- This part is the pivot of a pair of hand pliers. It joins two steel levers, whose 23.5 mm discs lie face to face, for good and lets one turn on it by 51°.
- Heights run from the lower lever's outer face.
- Lower lever, which turns: a 14 mm counterbore 1.5 mm deep, then a 10 mm bore up to its inner face at 6.33 mm. The bore's mouth has a 0.3 mm chamfer.
- Upper lever, which must be held fast: a 7 mm hole from its inner face at 6.37 mm to its outer face at 12.70 mm, countersunk there at 90° to 10 mm.
- Nothing may stand proud of either outer face.
- The tips, 70.5 mm from the axis, may rock 0.5 mm sideways in all.
- Worst side load between the levers: 4,670 N.
- Lubrication is a film of oil, in damp and dust.
- Yearly need: 200,000.

The two ends have opposite needs: one must resist wear, the other must spread without cracking. I cold-head the piece in C10C and case-harden it to about 60 HRC, with the tail stopped off and left soft.

- **Journal:** 9.97 mm in the 10 mm bore, for a 0.03 mm running fit. Less the chamfer, it bears 4,670 / (9.97 × 4.53) = 103 MPa.
- **End play:** the journal is 4.87 mm long and the lever's seat 4.83 mm. The shoulder stops on the upper lever before the lower one is pinched, leaving 0.04 mm. The tips then rock about 0.15 mm each way.
- **Head:** 13.9 mm across and 1.5 mm thick, flush in its counterbore. The 0.3 mm fillet beneath it sits in the bore's chamfer.
- **Tail:** 7 mm, upset to 10 mm in the countersink. It carries 4,670 / 38.5 = 121 MPa in shear.

Grinding in one profile keeps journal, head and shoulder true to each other.

The model, in FreeCAD:

```python
"""Rivet. The hard head and journal carry the lower lever; the shoulder and the soft, upset tail clamp the upper one.

z = 0 is the joint's mid-plane, 6.35 mm above the lower lever's outer face; the tail points to +z.
"""

import FreeCAD as App
import Part
from FreeCAD import Vector

FACE = 12.7 / 2  # mid-plane to each side face
LAP = 0.02  # mid-plane to each lap face: half the joint's end play
BORE_D, SEAT_D, HEAD_H = 10, 14, 1.5
JOURNAL_D, HEAD_D = BORE_D - 0.03, SEAT_D - 0.1
HEAD_R = 0.3  # under the head, and the bore's chamfer that clears it
TAIL_D, UPSET_D = 7, 10

upset_h = (UPSET_D - TAIL_D) / 2
head_top = HEAD_H - FACE

head = Part.makeCylinder(HEAD_D / 2, HEAD_H, Vector(0, 0, -FACE))
journal = Part.makeCylinder(JOURNAL_D / 2, LAP - head_top, Vector(0, 0, head_top))
tail = Part.makeCylinder(TAIL_D / 2, FACE - upset_h - LAP, Vector(0, 0, LAP))
upset = Part.makeCone(TAIL_D / 2, UPSET_D / 2, upset_h, Vector(0, 0, FACE - upset_h))
rivet = head.multiFuse([journal, tail, upset]).removeSplitter()

# The corner between the head and the journal
corner = [
    e
    for e in rivet.Edges
    if isinstance(e.Curve, Part.Circle)
    and abs(e.Curve.Radius - JOURNAL_D / 2) < 1e-6
    and abs(e.Curve.Center.z - head_top) < 1e-6
]
rivet = rivet.makeFillet(HEAD_R, corner)

result = rivet
Part.show(result)
```
